The rod joins knob and piston in a boat toilet's hand pump. Positions are heights above the stop face inside the cylinder's top.
- Cylinder neck: 12.25 mm bore at its lower end, top face at 45.5 mm. A lip seal for a 12 mm rod sits below it and is pushed over the rod's lower end.
- Knob: blind brass thread 3/8-16 UNC, 22 mm deep; a 3 mm bumper under it lands on the neck.
- At the lower end, in this order: stop washer 3.2 mm thick with a 9.8 mm hole, nut 5.8 mm, piston 12 mm, lock nut 11.5 mm; nuts 3/8-16 UNC, washer and nuts of brass.
- Stroke 105 mm, ended above by the washer on the stop face.
- 200 N along the rod; 50 N sideways on the raised knob, 135 mm above the neck.
- Sea water. 10,000 a year.

Length follows from the stops: 105 mm of stroke, 45.5 mm up to the neck's top and 3 mm of bumper give a 153.5 mm shank between the two shoulders.

I turn it from 12 mm free-cutting brass bar. It machines quickly and matches the nuts, so no unlike metals meet on the rod. Sea water can still draw zinc out of this brass, which is to be tested. The shank is polished, because the lip seal runs on it.

The lower thread is 36 mm long; washer, nuts and piston take 32.5 mm of it. The upper one is 20 mm and stops short of the knob's blind end. Each starts with a 3 mm relief, 7.4 mm across, so that the thread can be cut cleanly up to the shoulder. In line, 200 N there is 200 / 43 = 4.7 MPa. Bending is worse: 50 N x 135 mm on the 12 mm shank gives about 40 MPa, still low for brass. Both shoulders are chamfered, so the lower one enters the seal without cutting it.

CAD program (FreeCAD, mm):

```python
"""Piston rod, knob end up, with z = 0 at its lower shoulder.
NECK_Z (the neck's top) and GLAND_Z (the stop face) are heights above the boat's deck, not above the stop face."""

import FreeCAD as App
import Part
from FreeCAD import Vector

NECK_Z = 315
STROKE = 105
GLAND_Z = 269.5
ROD_D = 12
THREAD_D = 9.525
RELIEF_D = 7.4
RELIEF_L = 3
BUMPER_T = 3
SHOULDER_Z = GLAND_Z - STROKE
KNOB_Z = NECK_Z + BUMPER_T
SHANK_L, LOW_THREAD_L, TOP_THREAD_L = KNOB_Z - SHOULDER_Z, 36, 20


def rod_end(length):
    """Half section of a threaded end, from the shank out: lead-in for the seal, relief, thread, chamfer."""
    r, t, n = ROD_D / 2, THREAD_D / 2, RELIEF_D / 2
    return [(r, -1.5), (r - 0.5, 0), (n, 0), (n, RELIEF_L), (t, RELIEF_L), (t, length - 1.1), (t - 1.1, length), (0, length)]


low_end = [(r, -z) for r, z in rod_end(LOW_THREAD_L)[::-1]]
top_end = [(r, SHANK_L + z) for r, z in rod_end(TOP_THREAD_L)]

points = [Vector(r, 0, z) for r, z in low_end + top_end]
profile = Part.Face(Part.makePolygon(points + points[:1]))
result = profile.revolve(Vector(0, 0, 0), Vector(0, 0, 1), 360)

Part.show(result)
```
